- Takes the tool-roll motor's belt and drives a long central bar in a robot's forearm.
- Datum: front face of the motor plate, forward positive.
- Ball bearings 20 x 32 x 7 carry it at -6.5 to 0.5, in the plate, and at 17.5 to 24.5, in the next pulley.
- That next pulley begins at 17.5; beyond its bearing its bore narrows to Ø24.
- Belt: 8 mm pitch, 12 wide, 2.6 thick behind its teeth, centred at 8.25. The motor's pulley has 28 teeth and a rim on the belt's rear side. Ratio 1 : 1.
- The bar, Ø15 with 23 spline teeth of module 0.6, is pushed in greased from the front. Its end stands at 29.5.
- 11 N m steady, 26 N m at peak, up to 4000 rpm.
- 150 a year.

Two bearings, a belt and a spline must run true to each other, so this is one turned piece of C45 with milled belt grooves and a broached hole.

The ratio gives 28 grooves on Ø69.7, 13.5 long for the 12 mm belt. A Ø76 rim stands on the front only; the motor's pulley guards the other side. The rim ends at 16.5, 1 short of the next pulley.

The bearing seats are Ø20.01, a light press, each against a Ø23.5 shoulder that touches only the inner ring. The hub runs on at Ø19.6 to 50, inside the Ø24 bore.

The splined hole is 22 deep, with a 3 mm groove at its floor where the broach ends. Over that groove the wall is 2.0, and 26 N m gives about 29 MPa of shear. An 8 mm hole through the rear end lets air out as the greased bar goes in.

CAD program (build123d, mm):

```python
"""J6 pulley."""

import math
from typing import NamedTuple
from build123d import *

UP = (0, 0, 1)
DOWN = (0, 0, -1)
LEAD_IN = 0.5
RING_LEAD_IN = (1.2, 30)  # of a seat that an O-ring enters: how far it widens a side, and its angle
BOND = 0.03  # the play that retaining compound fills
SEAT = 0.01  # on a diameter, tight at a bearing ring (k5, N7)
METRIC = {3: (0.5, 5.5, 2.5, 3.4, 6.5), 4: (0.7, 7, 3, 4.5, 8), 5: (0.8, 8.5, 4, 5.5, 10), 6: (1, 10, 5, 6.6, 11), 8: (1.25, 13, 6, 9, 15),
          10: (1.5, 16, 8, 11, 18), 12: (1.75, 18, 10, 13.5, 20), 16: (2, 24, 14, 17.5, 26), 20: (2.5, 30, 17, 22, 33), 24: (3, 36, 19, 26, 40)}
TAP_DRILL = {3: 2.5, 4: 3.3, 5: 4.2, 6: 5, 8: 6.8, 10: 8.5, 12: 10.2, 16: 14, 20: 17.5, 24: 21}


def facing(origin, way, x=None):
    """A frame at origin whose z points that way."""
    return Plane(origin, x_dir=x or ((0, 1, 0) if way[0] else (1, 0, 0)), z_dir=way).location


def polar(radius, angle):
    return radius * math.cos(math.radians(angle)), radius * math.sin(math.radians(angle))


class Bore(NamedTuple):
    """Round cuts that go down from the frame's XY plane. how: face, seat, sink (milled), drill, ream or tap."""

    how: str
    at: Location
    d: float
    depth: float
    spots: list = [(0, 0)]
    rough: float = 0  # the hole that is there before, or the island that a face leaves
    through: bool = False
    pitch: float = 0  # of a fine thread
    sealed: bool = False  # an O-ring enters this seat
    travel: float = 0  # a slot, whose ends lie so far to each side along y
    countersink: float = 0  # of a blind thread

    def within(self, place):
        return self._replace(at=place.inverse() * self.at)

    @property
    def lead(self):
        return self.pitch or METRIC[self.d][0]

    @property
    def core(self):
        return self.d - self.pitch if self.pitch else TAP_DRILL[self.d]

    @property
    def drilled(self):
        return self.depth if self.through else self.depth + 3 * self.lead


def broken(points):
    """Corners (r, z) or (r, z, chamfer) of a closed profile, with the chamfers laid in."""
    out = []
    for before, (r, z, *edge), after in zip(points[-1:] + points[:-1], points, points[1:] + points[:1]):
        for other in (before, after) if edge else ():
            share = edge[0] / math.dist(other[:2], (r, z))
            out.append((round(r + (other[0] - r) * share, 4), round(z + (other[1] - z) * share, 4)))
        if not edge:
            out.append((r, z))
    return out


def turned(points, at=Location()):
    """The solid of a profile (r, z) about the frame's z."""
    return revolve(Face(Wire.make_polygon([(r, 0, z) for r, z in broken(points)])), Axis.Z, mode=Mode.PRIVATE).solid().moved(at)


def cutter(bore):
    r, low = bore.d / 2, -bore.depth
    if bore.how == "tap" and not bore.through:
        mouth = [(bore.countersink / 2, 0), (r, r - bore.countersink / 2)] if bore.countersink else [(r, 0)]
        return turned([(0, 0), *mouth, (r, low), (bore.core / 2, low), (bore.core / 2, -bore.drilled), (0, -bore.drilled)])
    if bore.travel:
        return slab(hull((0, -bore.travel, r), (0, bore.travel, r)), DOWN, bore.depth)
    if bore.how == "seat":
        wide, angle = RING_LEAD_IN if bore.sealed else (LEAD_IN, 45)
        return turned([(0, 0), (r + wide, 0), (r, -wide / math.tan(math.radians(angle))), (r, low), (0, low)])
    inner = bore.rough / 2 if bore.how == "face" else 0
    return turned([(inner, 0), (r, 0), (r, low), (inner, low)])


def machine(bores):
    """Cuts the bores out of the part that is being built: first the milled ones, then the holes."""
    for kinds in (("face",), ("seat", "sink", "bore"), ("drill", "ream", "tap")):
        if tools := [cutter(b).moved(b.at * Pos(x, y)) for b in bores if b.how in kinds for x, y in b.spots]:
            add(tools, mode=Mode.SUBTRACT)


def rounded(corners, plane=Plane.XY):
    """A face inside corners (u, v) or (u, v, radius)."""
    edges, ends = [], []
    for before, (u, v, *radius), after in zip(corners[-1:] + corners[:-1], corners, corners[1:] + corners[:1]):
        corner = Vector(u, v)
        a, b = ((Vector(*p[:2]) - corner).normalized() for p in (before, after))
        half = math.radians(a.get_angle(b)) / 2
        run = radius[0] / math.tan(half) if radius else 0
        ends.append((corner + a * run, corner + b * run))
        if radius:
            edges.append(Edge.make_three_point_arc(ends[-1][0], corner + (a + b).normalized() * radius[0] * (1 / math.sin(half) - 1), ends[-1][1]))
    edges += [Edge.make_line(p[1], q[0]) for p, q in zip(ends, ends[1:] + ends[:1]) if (p[1] - q[0]).length > 1e-6]
    return plane * Face(Wire(edges))


def hull(first, second, plane=Plane.XY):
    """The face round two circles (u, v, r), as a belt lies."""
    (a, ra), (b, rb) = ((Vector(u, v), r) for u, v, r in (first, second))
    way = (b - a).normalized()
    left, right = (way.rotate(Axis.Z, s * math.degrees(math.acos((ra - rb) / (b - a).length))) for s in (1, -1))
    return plane * Face(Wire([Edge.make_three_point_arc(a + left * ra, a - way * ra, a + right * ra), Edge.make_line(a + right * ra, b + right * rb),
                              Edge.make_three_point_arc(b + right * rb, b + way * rb, b + left * rb), Edge.make_line(b + left * rb, a + left * ra)]))


def slab(outline, way, depth):
    return Solid.extrude(outline if isinstance(outline, Face) else Face(outline), Vector(way) * depth)


def ring(inner, outer, low, high):
    return turned([(inner, low), (outer, low), (outer, high), (inner, high)])


BACKLASH = 0.15


def flank(module, teeth, count=5, backlash=BACKLASH):
    """Points (radius, half angle) up an involute tooth, from its root or base circle to its tip."""
    pitch = module * teeth / 2
    base, involute = pitch * math.cos(math.radians(20)), lambda a: math.tan(a) - a
    low = max(base, pitch - 1.25 * module)
    radii = [low + (pitch + module - low) * k / (count - 1) for k in range(count)]
    return [(r, math.degrees((math.pi * module / 2 - backlash) / (2 * pitch) + involute(math.radians(20)) - involute(math.acos(min(1, base / r))))) for r in radii]


SPLINE_MODULE = 0.6
SPLINE_CLEAR = 0.15


def spline_teeth(d):
    return round(d / SPLINE_MODULE) - 2


def spline_bore(d):
    """The hole that is broached for a shaft of that diameter."""
    return d - 4 * SPLINE_MODULE


def broach_outline(d):
    """The corners of the broach."""
    teeth = spline_teeth(d)
    side = flank(SPLINE_MODULE, teeth, 3, 0)
    (r0, a0), (r1, a1) = side[1:]
    side = [(min(side[0][0], spline_bore(d) / 2 - 0.1), side[0][1]), side[1], (r1 + SPLINE_CLEAR, a1 + (a1 - a0) * SPLINE_CLEAR / (r1 - r0))]
    return [polar(r, 360 * k / teeth + s * a) for k in range(teeth) for s in (-1, 1) for r, a in side[::-s]]


def cut_splined_hole(d, low, high):
    add(slab(rounded(broach_outline(d), Plane.XY.offset(low)), UP, high - low), mode=Mode.SUBTRACT)


BELT_PITCH = 8
BELT_CORD = 0.8
MOTOR_TEETH = 28
GROOVE_WIDTH, GROOVE_DEPTH = 4.8, 3.4


def pulley_radius(teeth):
    return round(teeth * BELT_PITCH / (2 * math.pi) - BELT_CORD, 2)


DRIVE_D = {4: 45, 5: 30, 6: 15}


class Turning(NamedTuple):
    """Profiles (r, z) or (r, z, chamfer), both with z rising; grooves are (floor radius, z from, z to)."""

    outside: list
    inside: list = []
    grooves: list = []
    inner_grooves: list = []

    def outline(self):
        z0, z1 = self.outside[0][1], self.outside[-1][1]
        inside = self.inside or [(0, z0), (0, z1)]
        return [*self.outside, *inside[::-1]]


def steps(z, *runs, edge=0.5):
    """A stepped profile from z, of (diameter, to z) runs; a diameter of 0 is solid. Both ends are chamfered, and a step between two fits is a taper."""
    points = []
    for d, end in runs:
        taper = 1 if points and abs(d / 2 - points[-1][0]) < 0.025 else 0
        points += [(d / 2, z + taper), (d / 2, end)]
        z = end
    return [(*p, min(edge, abs(points[k][1] - points[1 if k == 0 else -2][1]) / 3)) if k in (0, len(points) - 1) and p[0] else p for k, p in enumerate(points)]


def turn(piece):
    add(turned(piece.outline()))
    for floor, low, high in piece.grooves:
        add(ring(floor, 200, low, high), mode=Mode.SUBTRACT)
    for floor, low, high in piece.inner_grooves:
        add(ring(0, floor, low, high), mode=Mode.SUBTRACT)


def belt_grooves(teeth, low, high):
    with BuildSketch(Plane.XY.offset(low)) as sketch:
        with PolarLocations(pulley_radius(teeth) - GROOVE_DEPTH + 6, teeth):
            SlotOverall(12, GROOVE_WIDTH)
    extrude(sketch.sketch, amount=high - low, mode=Mode.SUBTRACT)


BELT_PLANES = (33.5, 17.5, 1.5)  # where the teeth of J4, J5 and J6 begin
TEETH_LONG, PULLEY_D, PULLEY_RIM, RIM_THICK = 13.5, 2 * pulley_radius(MOTOR_TEETH), 76, 1.5
P4, P5, P6 = BELT_PLANES
BRACKET_Z, J6_TAIL, J5_FRONT = (50, 100), -6.5, 79
SOCKETS = {4: (90, 122), 5: (86, 113), 6: (28, 50)}  # floor and mouth of their splined holes; they differ in depth, so that the shafts engage one after another
CHIP_ROOM = 3


def chip_room(axis, low):
    """The groove in which the broach ends."""
    return DRIVE_D[axis] / 2 + 2 * SPLINE_CLEAR, low, low + CHIP_ROOM


def centre_turning(axis, plane, hub, bore, tail=()):
    floor, mouth = SOCKETS[axis]
    start = J6_TAIL if tail else plane
    *inside, (r, z, _) = steps(start, *bore, (spline_bore(DRIVE_D[axis]), mouth))
    return Turning(steps(start, *tail, (PULLEY_D, plane + TEETH_LONG), (PULLEY_RIM, plane + TEETH_LONG + RIM_THICK), *hub), [*inside, (r, z, 1.5)], [], [chip_room(axis, floor)])


CENTRE_PULLEYS = {
    4: centre_turning(4, P4, [(59.5, BRACKET_Z[0]), (55 - BOND, BRACKET_Z[1]), (54.5, SOCKETS[4][1])], [(52 + BOND, P4 + 7), (48.5, J5_FRONT - 1), (47, J5_FRONT + 8), (40, SOCKETS[4][0])]),
    5: centre_turning(5, P5, [(43.5, P4), (40 + SEAT, P4 + 7), (38.5, J5_FRONT), (35 + SEAT, J5_FRONT + 7), (34.6, SOCKETS[5][1])], [(32 + BOND, P5 + 7), (29, P5 + 10), (24, SOCKETS[5][0])]),
    6: centre_turning(6, P6, [(23.5, P5), (20 + SEAT, P5 + 7), (19.6, SOCKETS[6][1])], [(0, SOCKETS[6][0])], tail=[(20 + SEAT, J6_TAIL + 7), (23.5, P6)])}
J6_PULLEY_VENT = Bore("drill", facing((0, 0, J6_TAIL), DOWN), 8, SOCKETS[6][0] - J6_TAIL, through=True)  # lets the air out as the greased bar goes in
axis = 6
bores = [J6_PULLEY_VENT]

plane, (floor, mouth) = BELT_PLANES[axis - 4], SOCKETS[axis]
with BuildPart() as part:
    turn(CENTRE_PULLEYS[axis])
    belt_grooves(MOTOR_TEETH, plane, plane + TEETH_LONG)
    cut_splined_hole(DRIVE_D[axis], floor + CHIP_ROOM, mouth)
    machine(bores)

result = part.part
```
